- Two on every mower, 800 a year.
- Job: press a 4 mm rubber flap evenly against the upright lip of the cutting deck, so that it does not tear out at its bolts.
- Datum: the line of M6 holes in lip and flap, at x = ±47, ±94, ±141, ±188 and ±235.
- Bolts: four are fitted, at x = ±47 and ±188, with flanges of 14.2 mm.
- Lip: 504 mm wide and flat for 12 mm above and below the line; above that the metal curves away.
- Flap: 500 mm wide, its top edge 12 mm above the line.
- Stones strike it, and it is always wet or dusty.

Four bolts alone would hold the rubber only under their flanges. A steel strip is to spread the force over the spans between them, the longest of which is 141 mm, and over the 68 mm beyond each outer bolt. I take 3 mm S235, but on four bolts it is too limp to press evenly. An even 0.1 N/mm² squeezes the rubber by about 0.08 mm (E about 5 N/mm²), yet would bow the strip by 0.2 mm in the 141 mm spans and by 0.4 mm at its ends, so the rubber there would hardly be held. Tighter bolts only bend it more in proportion. So I ask the deck's designer for six more of the same M6 bolts and their nuts a strip, which makes ten, one in every hole: the longest span is then 94 mm, with a bow of 0.04 mm, about half of the rubber's squeeze, and only 21 mm is left beyond each outer bolt.

The strip is 24 mm high, exactly the flat part of the lip, so it does not ride up on the bend. At 512 mm it covers the flap's full width with 6 mm over at each end, and with bolts at x = ±235 the rubber's corners cannot lift.

It has all ten 6.6 mm holes, to the lip's pattern, and is the same either way round. The corners have a radius of 1.5 mm.

Laser cutting makes outline and holes in one pass, with no tool to pay for. Powder coat protects it, since stones and water reach it all the time.

The part in CadQuery (millimetres):

```python
"""Clamp strip."""

import cadquery as cq

CLEAR = {3: 3.4, 4: 4.5, 5: 5.5, 6: 6.6, 8: 9, 10: 11, 12: 13}  # clearance holes
STRIP_HALF = 256
STRIP_H = 24
STRIP_T = 3
STRIP_HOLES = 10
STRIP_PITCH = 47
STRIP_X = [k * STRIP_PITCH for k in range(-STRIP_HOLES // 2, STRIP_HOLES // 2 + 1) if k]  # each takes a bolt: on four the strip bows too much

result = (
    cq.Workplane("XY")
    .box(2 * STRIP_HALF, STRIP_H, STRIP_T, centered=(True, True, False))
    .edges("|Z")
    .fillet(1.5)
    .faces(">Z")
    .workplane(origin=(0, 0, STRIP_T))
    .pushPoints([(x, 0) for x in STRIP_X])
    .hole(CLEAR[6])
)
```
